Tools bolt to this rotating output of a robot wrist. Its tool side must follow ISO 9409-1-40-4-M6: Ø50 outside, Ø25 pilot bore, four M6 and a 6 mm pin hole on Ø40. Heights are from the tool face:

- 6 to 10 mm: lip seal on the Ø50.
- 14 to 24 mm: crossed roller bearing, 30 × 55 × 10.
- 24 to 29 mm: drive wheel, bore Ø26, pressed on.
- 29 to 33 mm: lock nut M25 × 1.
- 46.5 to 50.5 mm: lip seal 22 × 28 × 4. Stay below 54 mm.

A thin sensor cable should be able to pass through the middle. The axis is set to zero by a 3 mm mark on the rim. Peak torque is 24 N m, tilting load 8.3 N m at the bearing. Welding fume outside, grease inside. 1,000 a year.

Every seat is round about one axis and they must run true to each other, so the flange is turned from one C45 bar. The seats of bearing and wheel are then ground, and so are the two seal seats, Ø50 and Ø22. Soft and as turned, these would let the seals down: fume would wear a groove under the lips, and the spiral of the turning marks can carry grease out. Both are therefore induction hardened to at least 45 HRC, about 1 mm deep, and plunge ground to Ra 0.2 to 0.8 µm. The hardening comes ahead of all grinding, and also ahead of the bore and the holes: the M6 threads reach under the Ø50 seat with only 2 mm of wall outside them, and the Ø22 seat has 2.5 mm, which could harden through and crack. C45 gives the M6 threads strength that aluminium would lack after many tool changes.

The seats' diameters fall from the tool face upward, 50, 30, 26, 25 and 22 mm, so bearing, wheel and nut all go on from above. The disc is 12.5 mm thick and takes M6 threads 7.5 mm deep without opening into the bearing room.

The through bore is 17 mm. That leaves 2.5 mm of wall under the upper seal, where no torque passes. The thinnest section that carries the torque is the 26 mm seat, where 24 N m gives about 8.5 MPa, which is little for C45.

The zero notch is 5 mm deep from the tool face and so ends below the seal. Blackening protects the steel without changing the fits.

The model, in build123d:

```python
"""Tool flange, turned about the y axis. The tool face lies at y = -86, and heights from it run toward +y."""

from collections import namedtuple
from math import asin, atan2, copysign, cos, degrees, pi, radians, sin, tan
from build123d import *

FLANGE_DOWN = 86
CENTRE = ((0, 0),)
PITCH = {3: 0.5, 4: 0.7, 5: 0.8, 6: 1, 8: 1.25, 10: 1.5, 16: 2}
LEAD_IN, NOTCH = 0.5, (3, 5)
Cut = namedtuple("Cut", "name kind axis start end size at more", defaults=(CENTRE, 0))
Screws = namedtuple("Screws", "d length axis head joint at standard", defaults=("ISO4762",))
Round = namedtuple("Round", "axis outside inside", defaults=((),))  # (radius, level[, chamfer]) by rising level


def point(axis, w, u=0, v=0):
    return Vector(*{"X": (w, u, v), "Y": (u, w, v), "Z": (u, v, w)}[axis])


def level(axis, w):
    return {"X": Plane.YZ.offset(w), "Y": Plane.XZ.offset(-w), "Z": Plane.XY.offset(w)}[axis]


def circle_of(pcd, count, first=0, about=(0, 0), without=()):
    turns = [radians(first + 360 * k / count) for k in range(count) if k not in without]
    return tuple((about[0] + pcd / 2 * cos(t), about[1] + pcd / 2 * sin(t)) for t in turns)


def shifted(points, du, dv):
    return tuple((p[0] + du, p[1] + dv, *p[2:]) for p in points)


def outline(corners, inset=0):
    """A sketch through (u, v, corner radius), drawn in all round by inset."""
    spots = [Vector(c[0], c[1]) for c in corners]
    hand = copysign(1, sum(a.cross(b).Z for a, b in zip(spots, spots[1:] + spots[:1])))
    bends = []
    for k, (p, corner) in enumerate(zip(spots, corners)):
        a, b = (p - spots[k - 1]).normalized(), (spots[(k + 1) % len(spots)] - p).normalized()
        turn = atan2(a.cross(b).Z, a.dot(b))
        p += Vector(-a.Y - b.Y, a.X + b.X) * (hand * inset / (1 + a.dot(b)))
        r = max(corner[2] - inset * copysign(1, turn * hand), 1) if len(corner) > 2 and corner[2] else 0
        run = r * tan(abs(turn) / 2)
        bends.append((p - a * run, p + (b - a).normalized() * (r / cos(turn / 2) - r), p + b * run) if r else (p,))
    edges = []
    for k, bend in enumerate(bends):
        following = (k + 1) % len(bends)
        if (bends[following][0] - bend[-1]).dot(spots[following] - spots[k]) <= 0:
            raise ValueError(f"the radii at {corners[k]} and {corners[following]} run into each other")
        edges += [Edge.make_three_point_arc(*bend)] if len(bend) > 1 else []
        edges.append(Edge.make_line(bend[-1], bends[following][0]))
    return Face(Wire(edges))


def prism(corners, axis, start, end, inset=0):
    return Solid.extrude(level(axis, start) * outline(corners, inset), point(axis, end - start))


def revolved(profile, axis="Z", at=(0, 0)):
    """A body of revolution through (radius, level, corner radius)."""
    origin, along, across = point(axis, 0, *at), point(axis, 1), point(axis, 0, -1, 0)
    return Solid.revolve(Plane(origin, across, across.cross(along)) * outline(profile), 360, Axis(origin, along))


def rod(d, axis, start, end, at=(0, 0), end_d=None):
    plane = Plane(point(axis, start, *at), z_dir=point(axis, end - start))
    return Solid.make_cone(d / 2, end_d / 2, abs(end - start), plane) if end_d else Solid.make_cylinder(d / 2, abs(end - start), plane)


def chamfered(side, inner=False):
    """One side of a turned profile, with its chamfers laid out as points."""
    beyond = 1000 if inner else 0
    spots = [Vector(beyond, side[0][1]), *(Vector(p[0], p[1]) for p in side), Vector(beyond, side[-1][1])]
    out = []
    for before, p, after, given in zip(spots, spots[1:], spots[2:], side):
        out += [p + (q - p).normalized() * given[2] for q in (before, after)] if len(given) > 2 else [p]
    return [(p.X, p.Y) for p in out]


def turned(shape):
    outside = chamfered(shape.outside)
    inside = chamfered(shape.inside, True) if shape.inside else [(0, outside[0][1]), (0, outside[-1][1])]
    return revolved(outside + inside[::-1], shape.axis)


def machine(cuts):
    """Cuts faces, pockets, spigots, bores, seats and holes in the part that is being built.
    more: the cored size of a bore or seat, the size cleared round a spigot, the pitch of a thread."""
    tools = []
    for cut in cuts:
        lead = cut.start + copysign(LEAD_IN, cut.end - cut.start)
        if cut.kind in ("face", "channel", "pocket", "slit"):
            tools += [prism(shifted(cut.size, *p), cut.axis, cut.start, cut.end) for p in cut.at]
        elif cut.kind == "spigot":
            r, out = cut.size / 2, cut.more / 2
            tools += [revolved(((r - LEAD_IN, cut.start), (r, lead), (r, cut.end), (out, cut.end), (out, cut.start)), cut.axis, p) for p in cut.at]
        elif cut.kind == "seat":
            r = cut.size / 2
            tools += [revolved(((0, cut.start), (r + LEAD_IN, cut.start), (r, lead), (r, cut.end), (0, cut.end)), cut.axis, p) for p in cut.at]
        elif cut.kind == "slot":  # from the first place to the second
            a, b = (Vector(*p) for p in cut.at)
            half = (b - a).normalized().rotate(Axis.Z, 90) * cut.size / 2
            flanks = prism([(p.X, p.Y) for p in (a - half, b - half, b + half, a + half)], cut.axis, cut.start, cut.end)
            tools.append(flanks + [rod(cut.size, cut.axis, cut.start, cut.end, p) for p in cut.at])
        elif cut.kind == "grooves":
            toothed = Solid.extrude(level(cut.axis, cut.start) * pulley_outline(len(cut.at)), point(cut.axis, cut.end - cut.start))
            tools.append(rod(2 * tip_radius(len(cut.at)) + 2, cut.axis, cut.start, cut.end) - toothed)
        else:
            tools += [rod(cut.size, cut.axis, cut.start, cut.end, p) for p in cut.at]
    if tools:
        add(tools, mode=Mode.SUBTRACT)


def inward(screws):
    return copysign(1, screws.joint - screws.head)


def tapped(name, screws, to=None):
    end = screws.head + inward(screws) * (screws.length + 1.5 * PITCH[screws.d]) if to is None else to
    return Cut(name + " threads", "tap", screws.axis, screws.joint, end, screws.d, screws.at, PITCH[screws.d])


def zero_notch(axis, start, way, place):
    """Two of these, one on each link, stand in line where an axis is mastered."""
    return Cut("zero notch", "plunge", axis, start, start + way * NOTCH[1], NOTCH[0], (place,))


BELT_PITCH = 3
BELT_CORD = 0.38
GROOVE_D, GROOVE_ENTRY = 2, 0.3  # HTD 3M: a round groove 1.3 deep for a tooth of 1.2, with rounded entries


def pitch_radius(teeth):
    return teeth * BELT_PITCH / (2 * pi)


def tip_radius(teeth):
    return round(pitch_radius(teeth) - BELT_CORD, 2)


def pulley_teeth(teeth):
    """For each tooth, the centres of the groove before it, of its two rounded edges and of the groove after it."""
    r = tip_radius(teeth) - GROOVE_ENTRY
    edge, step = 2 * degrees(asin((GROOVE_D / 2 + GROOVE_ENTRY) / (2 * r))), 360 / teeth
    return [[Vector(*p) for p in row] for row in zip(*(circle_of(2 * r, teeth, first) for first in (0, edge, step - edge, step)))]


def pulley_outline(teeth):
    beside = lambda centre, direction, r=GROOVE_ENTRY: centre + direction.normalized() * r
    rows, edges = pulley_teeth(teeth), []
    for (before, a, b, groove), (_, following, *_) in zip(rows, rows[1:] + rows[:1]):
        arcs = [(beside(c, hollow - c), beside(c, (hollow - c).normalized() + c.normalized()), beside(c, c)) for c, hollow in ((a, before), (b, groove))]
        arcs.append((beside(a, a), (a + b).normalized() * tip_radius(teeth), beside(b, b)))
        arcs.append((beside(b, groove - b), beside(groove, -groove, GROOVE_D / 2), beside(following, groove - following)))
        edges += [Edge.make_three_point_arc(*arc) for arc in arcs]
    return Face(Wire.combine(edges)[0])


WRIST_TOP = -35
TWIST_BEARING = (30, 55, 10)
TOP_SEAL = (22, 28, 4)
TWIST_BEARING_Y = -72
CROWN_BORE = 26
CROWN_NUT = (25, 34, 4)
CROWN_SEAT = TWIST_BEARING_Y + TWIST_BEARING[2]
FLANGE_D, FLANGE_PILOT, FLANGE_BORE, FLANGE_DOWEL_AT = 50, 25, 17, ((-20, 0),)
ADAPTER_SCREWS = Screws(6, 12, "Y", -FLANGE_DOWN - 6, -FLANGE_DOWN, circle_of(40, 4, 45))
CROWN_PRESS = CROWN_BORE + 0.04
NUT_SEAT = CROWN_SEAT + 5
# The seal seats, 50 and 22 across, are induction hardened to at least 45 HRC, about 1 deep, before the bore and the holes are made, and then plunge ground to Ra 0.2 to 0.8
TOOL_FLANGE = Round("Y", ((FLANGE_D / 2, -FLANGE_DOWN, 0.5), (FLANGE_D / 2, TWIST_BEARING_Y - 1.5, 0.8), (18.5, TWIST_BEARING_Y - 1.5), (18.5, TWIST_BEARING_Y), (TWIST_BEARING[0] / 2, TWIST_BEARING_Y),
                          (TWIST_BEARING[0] / 2, CROWN_SEAT - 0.3, 0.4), (CROWN_PRESS / 2, CROWN_SEAT - 0.3), (CROWN_PRESS / 2, NUT_SEAT - 1.5, 0.3), (CROWN_NUT[0] / 2, NUT_SEAT - 1.5),
                          (CROWN_NUT[0] / 2, NUT_SEAT + 5, 0.7), (TOP_SEAL[0] / 2, NUT_SEAT + 5), (TOP_SEAL[0] / 2, WRIST_TOP + 1, 0.8)),
                    ((FLANGE_PILOT / 2, -FLANGE_DOWN, 0.5), (FLANGE_PILOT / 2, 6 - FLANGE_DOWN), (FLANGE_BORE / 2, 6 - FLANGE_DOWN), (FLANGE_BORE / 2, WRIST_TOP + 1, 0.5)))
TOOL_FLANGE_CUTS = [tapped("tool screw", ADAPTER_SCREWS), Cut("dowel hole", "ream", "Y", -FLANGE_DOWN, 6 - FLANGE_DOWN, 6, FLANGE_DOWEL_AT), zero_notch("Y", -FLANGE_DOWN, 1, (FLANGE_D / 2, 0))]
shape = TOOL_FLANGE
cuts = TOOL_FLANGE_CUTS

with BuildPart() as piece:
    add(turned(shape))
    machine(cuts)

result = piece.part
```
